A camera dolly is pushed by a bar on three upright posts. The middle post has nothing under it but the gap between the chassis's two side beams, and this part fills that gap.

- Side beams: stainless box section, 60 mm deep, inner faces 210 mm apart.
- Post: stainless tube, 22 mm diameter with a 2 mm wall, standing midway between the beams. Its foot is level with the beams' tops.
- Load: 100 N along the track, 718 mm above the post's foot, either way. Ignore any help from the sheet housing round the post.
- The part must not hang below the side beams.
- Indoor studio use; 40 a year.

The push arrives as a twist: 100 N × (0.718 + 0.020) m = 74 N m about the part's own axis, which lies 20 mm below the post's foot, half going to each side beam. A closed section suits that far better than a flat bar or an angle.

I use 40 × 40 × 3 mm square tube in 304 stainless, which welds to its stainless neighbours. It is sawn square to 210 mm and needs no other work. The shear stress is 37,000 / (2 × 37² × 3) = 4.5 MPa, so strength does not set the size. The post's weld does: between the rounded corners the top face is 31 mm flat, leaving 4.5 mm each side of the 22 mm tube. With its top flush with the beams, the tube ends 20 mm above their undersides.

CAD program (CadQuery, mm):

```python
"""Post beam. Between the side beams, under the middle push post. x runs from beam to beam, z up; the origin is the tube's middle, 20 mm below the beams' tops."""

import cadquery as cq

BEAM_W = 100
BEAM_X = 155
OUTRIGGER = 40
OUTRIGGER_WALL = 3
ROLLED_R = 1.5  # corners of stock tube: in steel, walls

length = 2 * (BEAM_X - BEAM_W / 2)
radius = ROLLED_R * OUTRIGGER_WALL
inside = OUTRIGGER - 2 * OUTRIGGER_WALL

bore = cq.Workplane("XY").box(length, inside, inside).edges("|X").fillet(radius - OUTRIGGER_WALL)
beam = cq.Workplane("XY").box(length, OUTRIGGER, OUTRIGGER).edges("|X").fillet(radius).cut(bore)

result = beam
```
